- Ties the two long side beams of a benchtop router's frame together at mid-length, and gives the user's table a support there.
- The side beams' inner faces are 470 mm apart. Each has an 8 mm T-slot running along it, 22.5 mm below the frame's top.
- In each slot sits a keyed connector plate with an M8 screw pointing at the member's end, on the slot's centre line.
- The table lies on the frame's top and is screwed down with 8 mm slot nuts.
- A moving gantry passes underneath. Its highest screw heads are 47.2 mm below the frame's top.
- Load: a cutting force of 50 N through the table, in any direction.
- Indoors, with wood and metal dust. 100 a year.

The member has to fill 470 mm between the beams, lie flush with the frame's top and stay above the screw heads that pass 47.2 mm below it.

A 45 × 45 mm slotted profile in 6063-T6 does this. Its underside clears the heads by 2.2 mm; a 90 mm high profile would be hit. Its core lies 22.5 mm below the top, in line with the side beams' slots, and its own upper slot takes the table's nuts.

The profile is sawn to 470 mm. The saw cut sets the frame's width here, so length and squareness of the ends matter most. The profile's core hole is already 6.8 mm across, so each end is only tapped M8, with 24 mm of thread for the connector's screw. The connector's key enters the end of a slot and stops the member from turning. No other machining is needed.

CAD program (OpenSCAD, mm):

```openscad
// Cross member. Its length runs along z; the origin is its middle, 22.5 mm below the frame's top, and x points up in the frame.

$fn = 96;

// M8 thread in the core
THREAD = 8;
CORE = 6.8;
THREAD_DEPTH = 24;

CELL = 45;
HALF = CELL / 2;
EDGE_R = 1.5;
SLOT_W = 8.2;
LIP = 3.5;
CHAMBER_W = 17;
SLOT_DEPTH = 15;
WALL = 1.8;
WEB = 1.8;
OPENING = 470;

length = OPENING;
eps = 0.01;

module rounded_square(size, r) {
    offset(r = r) offset(delta = -r) square(size, center = true);
}

// Blind tapped hole; z points out of the metal.
module tap() {
    translate([0, 0, -THREAD_DEPTH])
        cylinder(d = THREAD, h = THREAD_DEPTH + eps);
}

// 45 x 45
module profile_section() {
    lip = HALF - LIP;
    floor_x = HALF - SLOT_DEPTH;
    side = CHAMBER_W / 2;
    rib = WEB / sqrt(2);
    half_slot = [
        [HALF + 1, SLOT_W / 2],
        [lip, SLOT_W / 2],
        [lip, side],
        [side + rib, side],
        [floor_x, floor_x - rib]
    ];
    slot = concat(
        half_slot,
        [for (i = [len(half_slot) - 1 : -1 : 0]) [half_slot[i][0], -half_slot[i][1]]]
    );
    corner = HALF - WALL - side - WEB;
    corner_pos = HALF - WALL - corner / 2;

    difference() {
        rounded_square(CELL, EDGE_R);
        for (turn = [0 : 90 : 270])
            rotate(turn) polygon(slot);
        circle(d = CORE);
        for (x = [-1, 1], y = [-1, 1])
            translate([x * corner_pos, y * corner_pos])
                rounded_square(corner, 1.5);
    }
}

difference() {
    linear_extrude(height = length, center = true) profile_section();
    for (turn = [0, 180])
        rotate([turn, 0, 0]) translate([0, 0, length / 2]) tap();
}
```
